- Joins heat sink, lid hinge, latch posts and deck of a thermal cycler into one unit, and closes the air duct below.
- Datum: centre of the sample block, y to the rear.
- Heat sink underneath: M4 threads at (±58.5, ±45); a 108 x 72 mm pedestal rises through this part.
- Latch posts: M4 screws from below at (±92.5, 0).
- Hinge brackets: M3 from below at (±54, 101) and (±54, 113).
- Deck: 2.9 mm screws from below at (±92, -58) and (±92, 80).
- Circuit board on a 1 mm pad: covers x = ±78, y = -72 to 54; M3 screws from above at (±73.5, -55) and (±73.5, 48).
- Lid cable: 12 mm grommet at (84, 107), tie at (24, 110).
- Duct: side walls at x = ±65.5, y = -74 to 128; front wall at y = -78 to -76.5.
- Load: a post pulls up with 219 N while the sink is pressed down.
- Room: x = ±125, rear panel at y = 129.6.
- 2,000 a year.

When the lid clamps, the posts pull up at x = 92.5 and the sink pulls down at x = 58.5, so this plate bends over the 34 mm between them. Taking the 90 mm strip between the sink's screws, less their countersinks, 219 N x 34 mm / 122 mm³ gives roughly 61 MPa. Sheet of half the thickness would see four times that. The 3 mm also sets the height at which the parts on top stand.

It is a flat laser-cut blank of galvanised steel, 202 x 204 mm. With no bends, hinge, posts and deck all stand on one plane, and their holes are cut in one setting.

The opening is 110 x 74 mm, 1 mm clear of the pedestal all round. The sink's four screws lie under the circuit board, so their holes are countersunk and the heads stay flush. The board's own screws go into M3 threads in the plate, so no nuts are needed underneath.

The model, in FreeCAD:

```python
"""Top plate. The origin lies 70 mm in front of the sample block's centre; the plate's underside is at z = 153."""

import FreeCAD as App
import Part
from FreeCAD import Vector

SIDES = (-1, 1)
HEAVY = 3
M3 = 3
M3_CLEAR = 3.4
M4_CLEAR = 4.5
REAR = 199
DUCT_FRONT = -8
TOP_PLATE, TOP_FACE = 153, 156
BLOCK_Y = 70
PEDESTAL = (108, 72)
SINK_SCREWS = [(x, y) for x in (-58.5, 58.5) for y in (-45, 45)]
LINK_HOLES = [(x, y) for x in (-73.5, 73.5) for y in (-55, 48)]
DECK_SCREWS = [(x, y) for x in (-92, 92) for y in (12, 150)]
POST_X = 92.5
HINGE = (177, 196)
BRACKET_X = 54
BRACKET_SCREWS = (-6, 6)
DECK_TIE = (24, HINGE[0] + 3)
GROMMET_AT = (84, HINGE[0])
GROMMET = 12


def grown(size, margin):
    return size[0] + 2 * margin, size[1] + 2 * margin


def over_block(points):
    return [(x, BLOCK_Y + y) for x, y in points]


def rounded_block(size, radius, at):
    """A block through the plate's thickness, centred on a point, with its upright edges rounded."""
    corner = Vector(at[0] - size[0] / 2, at[1] - size[1] / 2, TOP_PLATE)
    block = Part.makeBox(size[0], size[1], HEAVY, corner)
    return block.makeFillet(radius, [e for e in block.Edges if e.BoundBox.ZLength > HEAVY / 2])


def tie_slots(at, turn=0):
    """Two slots, with a bar between them for a cable tie; the wires run along y unless it is turned."""
    slots = []
    for x, y in at:
        for offset in (-4, 4):
            slot = rounded_block((3, 6), 1, (offset, 0))
            slot.rotate(Vector(0, 0, 0), Vector(0, 0, 1), turn)
            slot.translate(Vector(x, y, 0))
            slots.append(slot)
    return slots


plate = rounded_block((202, REAR - 3 - DUCT_FRONT), 4, (0, (REAR - 3 + DUCT_FRONT) / 2))

cuts = [rounded_block(grown(PEDESTAL, 1), 1.5, (0, BLOCK_Y))]
cuts += tie_slots([DECK_TIE], 90)
for d, at in (
    (M3, over_block(LINK_HOLES)),
    (GROMMET, [GROMMET_AT]),
    (M4_CLEAR, [(s * POST_X, BLOCK_Y) for s in SIDES] + over_block(SINK_SCREWS)),
    (M3_CLEAR, DECK_SCREWS + [(s * BRACKET_X, HINGE[0] + y) for s in SIDES for y in BRACKET_SCREWS]),
):
    for x, y in at:
        cuts.append(Part.makeCylinder(d / 2, HEAVY, Vector(x, y, TOP_PLATE)))

# 90 degree countersinks, as deep as they widen
sink_depth = 4.5 - M4_CLEAR / 2
for x, y in over_block(SINK_SCREWS):
    cuts.append(Part.makeCone(M4_CLEAR / 2, 4.5, sink_depth, Vector(x, y, TOP_FACE - sink_depth)))

result = plate.cut(cuts).removeSplitter()
Part.show(result)
```
